Two weeding units of 20 kg each ride on a pair of aluminium cross rails inside a robot's frame. This part, one on each side, holds up the ends of those rails. It spans 1060 mm between two upright posts of 40 mm square section. Measured from mid-span, the cross rails touch its underside at −90 and +210 mm, each drawn up by one M8 screw into a T-slot nut, put in from above. With the rails' own weight and a threefold shock from rough ground, each side carries about 740 N. The yearly need is 100, for use in damp and dust.

The posts set the width, so this is the same 40 × 40 × 3 S235 tube, sawn square to 1060 mm and welded between them.

Sharing 740 N between the two rail positions gives at most 144 N m, at the −90 mm hole. With the holes taken off the section, that is about 45 MPa.

A screw through both walls would crush the tube when tightened. At each place the top wall therefore has a 15 mm hole that lets the screw's head pass, and the bottom wall a 9 mm hole on which the head bears. Only the 3 mm bottom wall is clamped against the cross rail. The holes are drilled in a jig before welding, and the rail is powder coated with the frame.

The model, in CadQuery:

```python
"""Carrier rail."""

import cadquery as cq

BAY = 570
TUBE, TUBE_WALL, TUBE_R = 40, 3, 6
HALF = TUBE / 2
FRAME_X = BAY - HALF
MODULE_X = 60
RAIL_X = 150


def through_tube(tube, points, d, head):
    """The screw's head passes the near wall of a frame tube and bears on the far one, so that the tube isn't crushed."""
    return (
        tube.copyWorkplane(cq.Workplane("XY", origin=(0, 0, HALF)))
        .pushPoints(points)
        .cboreHole(d, head, TUBE - TUBE_WALL)
    )


def frame_tube(length, w=TUBE, h=TUBE, wall=TUBE_WALL, r=TUBE_R):
    bore = cq.Workplane("XY").box(length, w - 2 * wall, h - 2 * wall).edges("|X").fillet(r - wall)
    return cq.Workplane("XY").box(length, w, h).edges("|X").fillet(r).cut(bore)


result = through_tube(frame_tube(2 * FRAME_X - TUBE), [(MODULE_X + s * RAIL_X, 0) for s in (-1, 1)], 9, 15)
```
